Inside a robot arm's turret, the left upper arm needs an inner bearing and the shoulder needs a rear stop. One part should do both, standing upright just left of the turning axis. Heights are from the turret's lower edge, distances from the turning axis.

The arm swings on an M3 screw 17.5 mm ahead, 31 up. A 3 mm web, centred on the arm's line, starts 15 mm from that pivot and spans across this part; it must stop when the arm leans 45 degrees back. Stalled, the servo pushes with 0.16 N m.

The floor's top is at 6.5, with a slot for a 6 mm tab 20 ahead. Struts face the part 26 ahead and 20.5 behind, with slots for 6 mm tabs centred 9.5 up. All slots are 3.3 mm wide. A servo horn 29 mm long lies fore and aft on the floor, centred on the axis; its screw head rises 2.4 mm and must be reachable from above. Yearly need: 3,000, no tooling.

The 3.3 mm slots point to a 3 mm plate, and laser-cut acrylic gives one without tooling. Tabs at both ends and one in the floor locate it, so it needs no screws of its own.

The pivot screw cuts its thread in a 2.6 mm hole. Around it the head is rounded to 8.5 mm, well inside the web's 15 mm sweep. Behind the pivot a lobe rises at 45 degrees, its face 1.5 mm below the arm's line to meet the web's surface. The flat runs to about 17.5 mm from the pivot, so it catches the web's end. At stall the web presses there with 0.16 / 0.015 = 11 N.

An arch 31 mm long and 5 mm high clears the horn and its screw head. Above it a 7 mm wide window reaches up to 22 mm, so a slightly leaning screwdriver can get to the horn's screw.

CAD program (CadQuery, mm):

```python
"""Centre support, drawn flat: X runs back from the turning axis, Y up from the turret's lower edge, Z to the left."""

from math import asin, cos, degrees, radians, sin
import cadquery as cq

T = 3
PILOT = 2.6  # a plain M3 screw cuts its own shallow thread, whose friction locks it
CORNER_R, SMALL_R = 4, 1.5
HORN_SEAT = 12
TURRET_LIFT = 5.5
FLOOR_TOP = HORN_SEAT - TURRET_LIFT
STRUT_Y = (-27.5, 22)  # the rear strut is the front one's twin
STRUT_H = 18
SUPPORT_TAB = 6
SUPPORT_FOOT_Y = -20  # of its tab in the floor
SUPPORT_ARCH = (31, 5)  # spans the swivel horn
DRIVER_W, DRIVER_TOP, SUPPORT_BACK = 7, 22, 29  # a window lets a screwdriver reach the swivel's centre screw
STOP_ANGLE, STOP_R = 45, 20  # the web lands on the support here
SHOULDER = cq.Vector(-17.5, 31)
STRUT_GAP = STRUT_Y[1] - STRUT_Y[0] - T
STRUT_MID = sum(STRUT_Y) / 2


def polar(r, angle):
    return cq.Vector(r * cos(radians(angle)), r * sin(radians(angle)))


front, rear = STRUT_Y[0] + T / 2, STRUT_Y[1] - T / 2
radius = SHOULDER.x - front
top = SHOULDER + polar(radius, STOP_ANGLE - degrees(asin(T / 2 / radius)))
stop = SHOULDER + polar(STOP_R, STOP_ANGLE) + polar(T / 2, STOP_ANGLE - 90)

outline = (
    cq.Workplane("XY")
    .polyline([
        (top.x, top.y), (stop.x, stop.y), (stop.x, SUPPORT_BACK), (DRIVER_W, SUPPORT_BACK), (rear, STRUT_H),
        (rear, FLOOR_TOP), (front, FLOOR_TOP), (front, SHOULDER.y),
    ])
    .threePointArc((SHOULDER.x, SHOULDER.y + radius), (top.x, top.y))
    .close()
    .extrude(T)
)
outline = outline.edges("|Z").edges(">Y").fillet(1)
outline = outline.edges("|Z").filter(lambda e: abs(e.Center().y - SUPPORT_BACK) < 1).fillet(CORNER_R)

tabs = (
    cq.Workplane("XY")
    .center(STRUT_MID, FLOOR_TOP + SUPPORT_TAB / 2)
    .rect(STRUT_GAP + 2 * T, SUPPORT_TAB)
    .extrude(T)
)
foot = cq.Workplane("XY").center(SUPPORT_FOOT_Y, FLOOR_TOP).rect(SUPPORT_TAB, 2 * T).extrude(T)
arch = (
    cq.Workplane("XY")
    .center(0, FLOOR_TOP)
    .rect(SUPPORT_ARCH[0], 2 * SUPPORT_ARCH[1])
    .extrude(T)
    .edges("|Z")
    .fillet(SMALL_R)
)
window = cq.Workplane("XY").center(0, FLOOR_TOP).slot2D(2 * (DRIVER_TOP - FLOOR_TOP), DRIVER_W, 90).extrude(T)
pilot = cq.Workplane("XY").center(SHOULDER.x, SHOULDER.y).circle(PILOT / 2).extrude(T)

result = outline.union(tabs).union(foot).cut(arch).cut(window).cut(pilot)
```
